- Guides the wires along the axis of a robot's wrist joint, inside its spinning motor shaft, and carries the output's position to the encoder.
- Datum: the joint's output face, z into the joint.
- Output flange: 16 mm bore from z = -2.8 to 7, with a recess 19.2 mm across down to z = -4. The tube is fixed here and turns with the flange, ±360°.
- Motor shaft: 16 mm bore from z = 8.5 to 74.1, up to 4,333 rpm. The tube enters through it from the output end and must never touch it.
- Encoder ring: bore 15 mm, slid on from the far end and locked to the tube by two M2 set screws; its track must stand at z = 76.1. Below the track, from z = 74.7, its bore widens to 16 mm, and the step between the two bores is its seat.
- Ball bearing: 15 x 21 x 4, from z = 80.2, slid on by hand.
- Wires and their plug need a clear way of 13 mm; the wires rub and twist.
- 1,800 a year, three in each arm.

Between a 13 mm way for the plug and a 16 mm spinning bore there are 1.5 mm on each side for wall and air. I make the tube 14.98 mm outside, so it has a 1 mm wall and 0.5 mm of air. It is turned from 6061-T6 tube and hard anodised, because the wires rub inside it and the bearing slides on outside.

At the output end it swells to 16.04 mm and is pressed into the flange. A head 18.4 mm across and 1.2 thick stops it at the right depth and lies in the recess. The wires' edge there is chamfered by 1 mm.

The encoder ring needs a stop, yet the tube has to go in through the shaft. So the stop is a collar only 0.4 mm high, at z = 76.1. At 15.78 mm it just passes the 16 mm bore. The tube ends at z = 84.5, 0.3 mm beyond the bearing, which keeps the long thin end centred.

The part in CadQuery (millimetres):

```python
"""Wrist cable tube."""

import cadquery as cq

SLIP = 0.02  # under bearing rings and hubs that slide on by hand
SPIGOT = 4  # it centres a link before the dowel enters
ENCODER_GAP, SENSOR, HEAD_BOARD = 0.6, (3, 3, 0.9), 1
TUBE_COLLAR = 0.4
CARRIER_WEB = 2
HEAT_PLATE = 3
SEAL_WIDTH = 4
TUBE_HEAD = 1.2

# The joint's z runs from the output face to the cap
output = 4  # thickness of the output flange
spline_z = 27.5  # back of the circular spline
motor = (50, 35, 26, 8, 4, 1.6)  # outside, stator bore, rotor bore, stack, end winding, bare rim
bearing = (20, 27, 4)  # bore, outside, width
back = 6.5  # rear wall of the motor housing
bore = 13  # clear for the wires
tube_d = 15
tube_grip = 0.04  # of the tube in the output flange
brake = (41, 12)  # outside, height

bearing_z = spline_z + SEAL_WIDTH + 1.5
rotor_z = bearing_z + bearing[2] + 1
stack_z = rotor_z + 2
stack_end = stack_z + motor[3]
back_z = stack_end + motor[4] + 1
brake_z = back_z + back
brake_end = brake_z + brake[1]
track_z = brake_end + 4.6
shaft_end = track_z - 2
head_z = track_z + ENCODER_GAP + SENSOR[2]
carrier_z = head_z + HEAD_BOARD
plate_z = carrier_z + CARRIER_WEB + 0.5
post_z = plate_z + HEAT_PLATE
tube_end = post_z + 0.4

tube_seat = tube_d + 1


def cable_tube_section():
    """The collar near its end seats the output encoder ring, and passes through the motor shaft."""
    seat, head, tube = (tube_seat + tube_grip) / 2, tube_seat / 2 + 1.2, (tube_d - SLIP) / 2
    return [(bore / 2, -SPIGOT), (head, -SPIGOT), (head, TUBE_HEAD - SPIGOT), (seat, TUBE_HEAD - SPIGOT), (seat, output + 1.5), (tube, output + 3),
            (tube, shaft_end - 0.2), (tube + TUBE_COLLAR, track_z - 1), (tube + TUBE_COLLAR, track_z), (tube, track_z), (tube, tube_end),
            (bore / 2, tube_end)]


result = (
    cq.Workplane("XZ")
    .polyline(cable_tube_section())
    .close()
    .revolve(360, (0, 0, 0), (0, 1, 0))
    .faces("<Z")
    .edges(cq.selectors.RadiusNthSelector(0))
    .chamfer(1)
    .faces(">Z")
    .edges()
    .chamfer(0.3)
)
```
